This is the left outer side of a benchtop analyzer: a low deck in front, a tower behind. Datum: outer skin x = 0, tower front y = 0 (back positive), bench z = 0.

- Cover y -340 to 0 below the deck rim at z 120, and the tower from y 0 to 152 up to the top panel's underside at z 568.5.
- M4 threads in the chassis, face at x = 2, z 25, y -302, -171, -37, 34 and 144.
- Give the top panel an M4 thread at x 14, y 75.
- The tower walls' head flanges lie under the top panel at y 0 to 24 and 128 to 152, from x = 8.
- Stay 5 mm clear of the deck's rear corner (y -1.5) between z 120 and 148.
- Air inlet for the pumps between y -220 and -30, z 40 to 110: at least 3500 mm² free, no gap over 6 mm.
- Wiped daily with disinfectant. 300 a year.

The space between skin line and chassis is 2 mm, so this is one L-shaped blank of 2 mm DC01, laser-cut, bent once and powder-coated. Cutting needs no tool at 300 a year, and the air slots come with the outline.

Twelve slots of 83 x 4 mm, in two columns of six, give about 3940 mm² of free area. Their 11 mm pitch leaves 7 mm of steel between rows, so the field stays stiff.

The only flange turns inward at the top, from y 28 to 122. That puts it between the two tower walls' flanges, 4 and 6 mm clear. Relief cuts 4 mm wide at both ends let it bend without tearing the edge. It has a 5.4 mm hole for a clinched M4 nut, because 2 mm of sheet is too thin for a useful thread.

The five side holes are 4.5 mm for M4. A notch back to y 5 clears the deck's corner, and the lower edge stops 4 mm above the bench.

The model, in CadQuery:

```python
"""Left panel."""

import cadquery as cq

CLEAR = {2.5: 2.9, 3: 3.4, 4: 4.5, 5: 5.5, 6: 6.6}  # ISO 273 clearance holes
CLINCH = {4: (7.9, 2, 5.4), 3: (6.3, 1.5, 4.2)}  # self-clinching nuts: body, its height, hole

HEIGHT, TOWER = 570, 150
SHEET, SKIN = 2, 1.5  # chassis sheet, cover sheet
EAVES = HEIGHT - SKIN  # top of the flanges under the top panel
SKIRT = 4  # lower edge of the side panels
SIDE_FRONT = -344
VENT_Y, VENT_Z, VENT_LENGTH, VENT_WIDTH, VENT_PITCH = -125, 74.5, 83, 4, (91, 11)
BAND_BACK = -1
DECK_RIM = 120
LIP = 148
DECK_SEAM = 6  # notch in the left panel, behind the deck's corner
SIDE_Z = 25
LEFT_SCREWS = [(y, SIDE_Z) for y in (144, 34, -171, -37, -302)]
TOP_SCREW = (14, 75)

panel = (
    cq.Workplane("YZ")
    .polyline([
        (SIDE_FRONT, SKIRT),
        (TOWER + SHEET, SKIRT),
        (TOWER + SHEET, EAVES),
        (TOWER - 24, EAVES),
        (TOWER - 24, EAVES - 6),
        (24, EAVES - 6),
        (24, EAVES),
        (BAND_BACK, EAVES),
        (BAND_BACK, LIP),
        (BAND_BACK + DECK_SEAM, LIP),
        (BAND_BACK + DECK_SEAM, DECK_RIM - 0.5),
        (SIDE_FRONT, DECK_RIM - 0.5),
    ])
    .close()
    .extrude(SHEET)
)

# the flange that the top panel is screwed to
flange = (
    cq.Workplane("XZ", origin=(0, 28, 0))
    .moveTo(0, EAVES - 20)
    .lineTo(0, EAVES - 2 * SHEET)
    .tangentArcPoint((2 * SHEET, EAVES), relative=False)
    .lineTo(24, EAVES)
    .lineTo(24, EAVES - SHEET)
    .lineTo(2 * SHEET, EAVES - SHEET)
    .tangentArcPoint((SHEET, EAVES - 2 * SHEET), relative=False)
    .lineTo(SHEET, EAVES - 20)
    .close()
    .extrude(-(TOWER - 56))
)
panel = panel.union(flange)

vents = (
    cq.Workplane("YZ", origin=(0, VENT_Y, VENT_Z))
    .rarray(*VENT_PITCH, 2, 6)
    .slot2D(VENT_LENGTH, VENT_WIDTH)
    .extrude(SHEET)
)
screw_holes = cq.Workplane("YZ").pushPoints(LEFT_SCREWS).circle(CLEAR[4] / 2).extrude(SHEET)
nut_hole = (
    cq.Workplane("XY", origin=(*TOP_SCREW, EAVES - SHEET))
    .circle(CLINCH[4][2] / 2)
    .extrude(SHEET)
)

result = panel.cut(vents).cut(screw_holes).cut(nut_hole)
```
